- Seals the upper edge of an air conditioner's body to the wall it passes through. Rain and dust reach the gap from outdoors, at -30 to 55 °C.
- Datum: x from the unit's centre plane, z up from the top of its body; mm.
- Flange that presses it: a flat plate from x -398 to 398, up to z 37, its two upper corners rounded to 12. At z 0 it meets the body in a rounded fold, which leaves an open seam.
- Wall: begins at z 12, the upper edge of the opening.
- Four M8 bolts pass through at z 26, x ±122 and ±366; the flange's holes are 10.
- It is fitted to the flange before the unit goes into the wall.
- One per unit, 2,000 a year.

There are two leaks to stop: the gap between wall and flange, and the seam where the flange meets the body. One strip covers both if it runs right down to the body, so it is 37 high and not just the 25 that bear on the wall. The lowest 12 lie across the opening's gap, over the seam. But nothing presses the foam there: its lower edge only touches the body, and with the strip alone, water that stands on the body would creep under it into the seam. So the strip covers the seam, and sealant seals it: the groove that the rounded fold leaves, 4 high, is filled with polyurethane sealant over the whole 796 before the strip is stuck on. That takes about 3 ml a unit. The sealant is wiped flush with the flange, so the strip lies flat and sticks to the 33 of clean flange above it.

It is foam, 5 mm thick, which follows an uneven wall under light bolt pressure. A steel-rule die cuts outline and holes in one stroke. The back is self-adhesive and holds it on the flange while the unit is slid in.

The strip is 796 long in one piece, so it has no joint between its ends for water to find. The bolt holes are 10, as in the flange. Between each hole and the opening's edge 9 of pressed foam remain, and 6 above the hole. The upper corners are rounded to 12 so that no foam shows past the flange.

The model, in build123d:

```python
"""Top gasket, drawn on end: x here is the brief's z, up from the body; z runs along the strip, from its middle; y runs outdoors from the flange."""

from build123d import *

T_HEAVY = 2
WIDTH = 800
X_SHELL = WIDTH / 2 - T_HEAVY
WALL_HOLE = 10
WALL_GASKET = 5
TOP_FLANGE = dict(length=2 * X_SHELL, reach=37, row=26, corner=12, bolts=[244 * (k - 1.5) for k in range(4)], screws=[240 * (k - 1.5) for k in range(4)])
CUT = Mode.SUBTRACT


def at_y(y):
    """Sketches lie in x and z; a positive extrusion runs indoors."""
    return Plane.XZ.offset(-y)


def circles(plane, d, centres=((0, 0),)):
    with BuildSketch(plane) as sketch:
        with Locations(*centres):
            Circle(d / 2)
    return sketch.sketch


def oblong(plane, w, h, centres=((0, 0),), r=0):
    with BuildSketch(plane) as sketch:
        with Locations(*centres):
            RectangleRounded(w, h, r) if r else Rectangle(w, h)
    return sketch.sketch


def wall_gasket(start, end, reach, row, bolts, corner=0, **_):
    """It reaches the shell, and so covers the seam under the flange. The sill and the two upper corners are caulked on site."""
    with BuildPart() as gasket:
        extrude(oblong(at_y(0), reach, end - start, [(reach / 2, (start + end) / 2)]), -WALL_GASKET)
        if corner:
            fillet(gasket.edges().filter_by(Axis.Y).group_by(Axis.X)[-1], corner)
        extrude(circles(at_y(0), WALL_HOLE, [(row, z) for z in bolts]), -WALL_GASKET, mode=CUT)
    return gasket.part


# Before it is stuck on, the groove of the flange's fold, behind its lowest 4, is filled flush with polyurethane sealant
result = wall_gasket(-X_SHELL, X_SHELL, **TOP_FLANGE)
```
